- Carries the bearings at the free ends of two scrubbing rollers; it comes away with a removable cover plate.
- Datum: the plate's inner face, midway between the roller axes, which are 62 mm apart.
- Plate: 2 mm thick, with a 24 mm round window on each axis. M3 studs come inward at the middle and 53 mm to either side, 8 mm below the axes.
- Bearings: 10 × 19 × 5 mm, starting 15 mm from the datum. The inner rings stand still, each held by an M4 screw and a 12 mm washer.
- Rollers: they begin 9 mm from the datum, with a cone that narrows from 31 to 19 mm, and slip on and off the bearings by hand.
- Load: 290 N across one bearing, when the robot pushes on a caught roller.
- Dirty water and detergent.
- 1,500 a year.

Both bearing seats belong in one piece, so that the mould, not the fitter, sets the 62 mm between them. Each hub fills its window with 0.15 mm of play all round, which places the bar on the plate. The studs only clamp it.

Acetal suits the job: it takes up little water, so the 9.98 mm seats stay to size, and it cannot rust. 290 N acts 10.5 mm beyond the step to a hollow 12.8 mm stub: 3,045 N mm / 182 mm³ = 17 MPa. The 2.4 mm disc round its root sees more and needs a test.

From there the stub, a little over 12 mm thick, passes freely through the roller's cone and ends in a shoulder at 15 mm for the bearing. The seat is 0.2 mm shorter than the bearing, so the washer grips the ring. Each hub is cored out from the plate's side to avoid a thick lump, and a threaded insert takes the M4 screw.

The push also tips the hub about its window's edge, with 290 × 17.5 = 5,075 N mm. The middle nut, 43 mm from the window's far edge, holds it with 118 N. Over the 19 mm from nut to window that bends the 29 mm wide bar: at 2.2 mm thick it would see 2,242 N mm / 23.4 mm³ = 96 MPa, and acetal yields at about 65. So the bar is 4 mm thick, which brings it to 2,242 / 77.3 = 29 MPa; the studs end 9 mm from the datum and still take their nuts. Acetal cracks from sharp corners, so the disc's inner corners, at the stub and at the hub's wall, are rounded to 1 mm. So is the corner where the bar's inner face meets each hub, which the same bending pulls open.

CAD program (build123d, mm):

```python
"""Idler bar. Nuts on the studs clamp it to the plate's inner face; its two hubs fill the windows, and carry the rollers' bearings.
The brief's datum lies at x = -201, y = -9, and the roller axes at z = 57; +x points inward, and z up."""

import math
from build123d import *

SHEET = 2
DECK_CLEAR = 27
ROLLERS_Y, ROLLER_D = (-40, 22), 60
ROLLER_Z = DECK_CLEAR + ROLLER_D / 2
DECK_Y = sum(ROLLERS_Y) / 2
ROLLER_FROM = -192
BEARING = (10, 19, 5)
END_X = -203
END_FROM = -68
END_TO = 51
END_FOOT = 43
END_WINDOW = 24
STUDS_Y = (-62, DECK_Y, 44)
STUD_Z = 49
ADD = Mode.ADD
CUT = Mode.SUBTRACT
X = Vector(1, 0, 0)
Y = Vector(0, 1, 0)


def tan(degrees):
    return math.tan(math.radians(degrees))


def at_x(x):
    """Sketch plane with coordinates (y, z), looking along +x."""
    return Plane.YZ.offset(x)


def outline(points, plane=Plane.XY):
    """A face through corners (u, v), or (u, v, radius) where the corner is rounded."""
    corners = []
    for k, p in enumerate(points):
        here = Vector(p[0], p[1])
        a, b = [(Vector(q[0], q[1]) - here).normalized() for q in (points[k - 1], points[(k + 1) % len(points)])]
        if len(p) > 2 and p[2] > 0:
            half = math.radians(a.get_angle(b)) / 2
            leg = p[2] / math.tan(half)
            corners.append((here + a * leg, here + (a + b).normalized() * (p[2] / math.sin(half) - p[2]), here + b * leg))
        else:
            corners.append((here,))
    edges = []
    for corner, after in zip(corners, corners[1:] + corners[:1]):
        if len(corner) == 3:
            edges.append(Edge.make_three_point_arc(*corner))
        if (after[0] - corner[-1]).length > 1e-6:
            edges.append(Edge.make_line(corner[-1], after[0]))
    return plane * Face(Wire(edges))


def inset(points, by):
    """The corners of an outline whose sides have moved inward; by may list one distance a side."""
    n = len(points)
    by = by if isinstance(by, (list, tuple)) else [by] * n
    turn = math.copysign(1, sum(points[k - 1][0] * p[1] - p[0] * points[k - 1][1] for k, p in enumerate(points)))
    ways = [(Vector(*points[(k + 1) % n][:2]) - Vector(*points[k][:2])).normalized() for k in range(n)]
    moved = []
    for k, p in enumerate(points):
        a, b = ways[k - 1], ways[k]
        cross = a.cross(b).Z
        shift = (a * by[k] - b * by[k - 1]) * (-turn / cross)
        radius = max(p[2] - math.copysign(1, cross) * turn * (by[k] + by[k - 1]) / 2, 0.4) if len(p) > 2 and p[2] > 0 else 0
        moved.append((p[0] + shift.X, p[1] + shift.Y, radius))
    return moved


def oblong(u0, u1, v0, v1, radius=0):
    return [(u0, v0, radius), (u1, v0, radius), (u1, v1, radius), (u0, v1, radius)]


def prism(points, plane, depth, draft=0, mode=ADD):
    """Extrudes an outline along the plane's normal; with draft it narrows on the way."""
    if draft:
        loft([outline(points, plane), outline(inset(points, abs(depth) * tan(draft)), plane.offset(depth))], ruled=True, mode=mode)
    else:
        extrude(outline(points, plane), amount=depth, dir=plane.z_dir, mode=mode)


def rod(start, way, d, length, draft=0):
    plane, tip = Plane(tuple(start), z_dir=way), d / 2 - length * tan(draft)
    return Solid.make_cone(d / 2, tip, length, plane) if draft else Solid.make_cylinder(d / 2, length, plane)


def spun(points, mode=ADD):
    """Revolves an outline (radius, z) about z."""
    revolve(outline(points, Plane.XZ), Axis.Z, mode=mode)


def aim(point, way, across=None):
    """The place of a piece whose z axis lies along way."""
    return Plane(tuple(point), x_dir=across, z_dir=way).location


def holes(points, plane, d, depth, mode=CUT):
    add([rod(plane.from_local_coords(p), plane.z_dir, d, depth) for p in points], mode=mode)


CLEAR = {3: 3.4, 4: 4.5, 5: 5.5, 6: 6.6, 8: 8.4}  # clearance holes
END_WINDOWS = [(y, ROLLER_Z) for y in ROLLERS_Y]
STUDS = [(y, STUD_Z) for y in STUDS_Y]
CORE_LEAD = 6  # length of the cone that leads the roller on to its bearing
IDLER_SEAT = ROLLER_FROM + CORE_LEAD
IDLER_SHOULDER, IDLER_T = IDLER_SEAT - END_X - SHEET, 4  # the bar holds the hubs against tilting
IDLER_TIP = IDLER_SHOULDER + BEARING[2] - 0.2
IDLER_R = 1  # in the loaded corners of disc and bar: acetal cracks from sharp ones

r, face, seat = END_WINDOW / 2 - 0.15, END_X + SHEET, BEARING[0] / 2 - 0.01
with BuildPart(mode=Mode.PRIVATE) as hub:
    spun([(r - 2, -SHEET), (r, -SHEET), (r, 0), (r + 1.5, 0), (r + 1.5, IDLER_T), (r + 0.1, IDLER_T, IDLER_R), (r, 7), (6.4, 7, IDLER_R), (6.2, IDLER_SHOULDER), (seat, IDLER_SHOULDER), (seat, IDLER_TIP - 0.4), (seat - 0.4, IDLER_TIP),
          (2.5, IDLER_TIP), (2.5, IDLER_TIP - 7.6), (0, IDLER_TIP - 7.6), (0, IDLER_TIP - 9.8), (3.6, IDLER_TIP - 9.8), (3.8, 4.6), (r - 2.3, 4.6, IDLER_R)])
with BuildPart() as bar:
    prism(oblong(END_FROM, END_TO, END_FOOT, ROLLER_Z + 15, 3), at_x(face), IDLER_T)
    holes(END_WINDOWS, at_x(face), 2 * r - 2, IDLER_T)
    add([aim((face, y, z), X, Y) * hub.part for y, z in END_WINDOWS])
    holes(STUDS, at_x(face), CLEAR[3], IDLER_T)

result = bar.part
```
